Each grinding machine has two dressers, so we need 240 of these a year. The part is the fixed way on which a slide carries a diamond 170 mm across a wheel.

Datum: the wheel's middle plane, x along the way, and the foot of the way as z 0. The seat on the head is at z -24 and runs from x -135 to 140, with M8 threads at x -100 and 110, 15 mm to each side of the centre line. The slide is 290 mm long and fits a 60° dovetail, 16 high and 60 wide over its top; nothing may stand above that. A cylinder bracket is screwed to the end face at x 160 by two M8, 30 mm to each side, at z -12. The diamond pushes across the way with 50 N, 68 mm up. Wet abrasive dust is everywhere.

The slide has to run straight and quietly, so I mill this way from cast iron: a bar 140 mm wide and 24 thick with the dovetail on top. It needs no mould, since its section is the same from end to end. The sliding faces, the underside that sits on the head and the end face under the bracket stay bare, since paint there would tilt the way and slacken the screws; the rest is painted.

It starts flush with the seat at x -135 and ends at the bracket, 295 mm in all, 20 mm past the seat. The diamond's push tips the slide by only 50 x 0.068 = 3.4 Nm.

The four M8 screws go down through the dovetail. Their heads sit in 15 mm counterbores that end 1 mm above the way's foot, so they lie 7 mm under its top and the slide passes over them. The dovetail is narrow at its foot, and the counterbores nick the lowest 3 mm or so of its flanks; I accept that. The bracket's threads are 16 mm deep.

CAD program (CadQuery, mm):

```python
"""Dresser base."""

import math
import cadquery as cq

BOTH = (-1, 1)
PITCH = {4: 0.7, 5: 0.8, 6: 1, 8: 1.25, 10: 1.5, 12: 1.75, 16: 2, 24: 3}  # ISO coarse threads
CLEAR = {4: 4.5, 5: 5.5, 6: 6.6, 8: 9, 10: 11, 12: 13.5, 16: 17.5}  # their clearance holes
HEAD_ROOM = {6: 11, 8: 15, 10: 18, 12: 20, 16: 26}  # and counterbores
WAY_H = 16
WAY_SLOPE = math.tan(math.radians(30))
DRESSER_WAY = 30
DRESSER_SEAT = -92
DRESSER_FACE = -68
DRESSER_Y = (-135, 160)


def tap_drill(d, pitch):
    return round(d - pitch + 0.01, 1) if d < 15 else round(2 * (d - pitch)) / 2


def dovetail(half):
    """Section of a way that stands on z = 0."""
    foot = half - WAY_H * WAY_SLOPE
    return [(-foot, 0), (foot, 0), (half, WAY_H), (-half, WAY_H)]


DRESSER_SCREWS = [(x, s * 15) for s in BOTH for x in (-100, 110)]
CYLINDER_SCREWS = [(s * 30, -12) for s in BOTH]

length = DRESSER_Y[1] - DRESSER_Y[0]
thickness = DRESSER_FACE - DRESSER_SEAT
head_seat = 25 - thickness

base = cq.Workplane("XY", origin=(DRESSER_Y[0], 0, -thickness)).box(
    length, 140, thickness, centered=(False, True, False)
)
way = cq.Workplane("YZ", origin=(DRESSER_Y[0], 0, 0)).polyline(dovetail(DRESSER_WAY)).close().extrude(length)
base = base.union(way)

base = (
    base.copyWorkplane(cq.Workplane("XY", origin=(0, 0, WAY_H)))
    .pushPoints(DRESSER_SCREWS)
    .cboreHole(CLEAR[8], HEAD_ROOM[8], WAY_H - head_seat)
)

# Blind threads, with the tap drill's hole under them
base = (
    base.copyWorkplane(cq.Workplane("YZ", origin=(DRESSER_Y[1], 0, 0)))
    .pushPoints(CYLINDER_SCREWS)
    .cboreHole(tap_drill(8, PITCH[8]), 8, 16, depth=16 + 2.5 * PITCH[8])
)

result = base
```
